A reception robot of 40 kg rolls on small swivel castors that stand in openings of its base plate. This part holds one front castor above its opening.

- Castor: 70 mm high, stem M10 x 15, wheel 50 mm, trailing 22 mm. It swings through a full turn.
- Base plate: steel, 5 mm, top face 35 mm above the floor. The opening is 100 mm wide, with a round end centred on the stem, and open toward the plate's rim.
- The plate has four M4 threads around the stem, 140 mm apart across the opening and 22 mm along it.
- Load: when the robot tips onto one corner, its whole weight of 400 N stands on this castor, 22 mm off the stem in any direction.
- Indoors, wet mopping.
- 300 a year.

The castor's top must sit 70 - 35 = 35 mm above the plate, over a 100 mm hole, so the part is a hat: a flat top, two walls and two feet. Laser-cut and folded strip gives that without welding. The walls stand 104 mm apart inside, clear of the opening's edge, and the feet run out to 78 mm from the stem to take the screws.

I treat the top as a beam of 108 mm on simple supports. The load gives 400 x 108/4 = 10.8 N m, and its 22 mm offset adds 4.4. Beside the 10.5 mm stem hole, 33.5 mm of the 44 mm width remains, 4 mm thick, so the stress is about 170 MPa. S235 would leave a factor of 1.4 for knocks; S355 leaves 2. The 4 mm also leaves 11 mm of stem for the lock nut.

Inside radii equal the thickness. Zinc plating keeps off the mop water.

The model, in OpenSCAD:

```openscad
// Castor bridge.

$fn = 96;
eps = 0.01;

BASE_Z = 30;
BASE_T = 5;
BASE_TOP = BASE_Z + BASE_T;
CASTOR_H = 70;
CASTOR_STEM = 10;
BRIDGE_T = 4;
BRIDGE_HALF = 52;
BRIDGE_FOOT = 78;
BRIDGE_W = 44;
BRIDGE_SCREWS = [140, 22];
BRIDGE_HIGH = CASTOR_H - BASE_TOP;

function reverse(points) = [for (i = [len(points) - 1 : -1 : 0]) points[i]];

function arc(centre, r, from, to, steps = $fn / 4) =
    [for (i = [0 : steps])
        let (a = from + (to - from) * i / steps)
        centre + r * [cos(a), sin(a)]];

// One face of the bent sheet, from foot to foot, offset by side from its middle line.
function hat_face(thickness, half, high, foot, side) =
    let (
        t = thickness / 2,
        r = 1.5 * thickness,
        left = concat(
            [[-foot, t + side]],
            arc([-half - t - r, t + r], r - side, -90, 0),
            arc([-half - t + r, high + t - r], r + side, 180, 90)
        )
    )
    concat(left, [for (p = reverse(left)) [-p[0], p[1]]]);

// A hat section that stands on y = 0, half wide and high inside,
// with inside radii of one thickness.
module hat(thickness, half, high, foot) {
    polygon(concat(
        hat_face(thickness, half, high, foot, thickness / 2),
        reverse(hat_face(thickness, half, high, foot, -thickness / 2))
    ));
}

module grid(across, along) {
    for (x = [-1, 1], y = [-1, 1])
        translate([x * across / 2, y * along / 2, 0])
            children();
}

module hole(r) {
    translate([0, 0, -eps])
        cylinder(r = r, h = BRIDGE_HIGH + BRIDGE_T + 2 * eps);
}

difference() {
    rotate([90, 0, 0])
        linear_extrude(height = BRIDGE_W, center = true)
            hat(BRIDGE_T, BRIDGE_HALF, BRIDGE_HIGH, BRIDGE_FOOT);
    hole((CASTOR_STEM + 0.5) / 2);
    grid(BRIDGE_SCREWS[0], BRIDGE_SCREWS[1])
        hole(5.2 / 2);
}
```
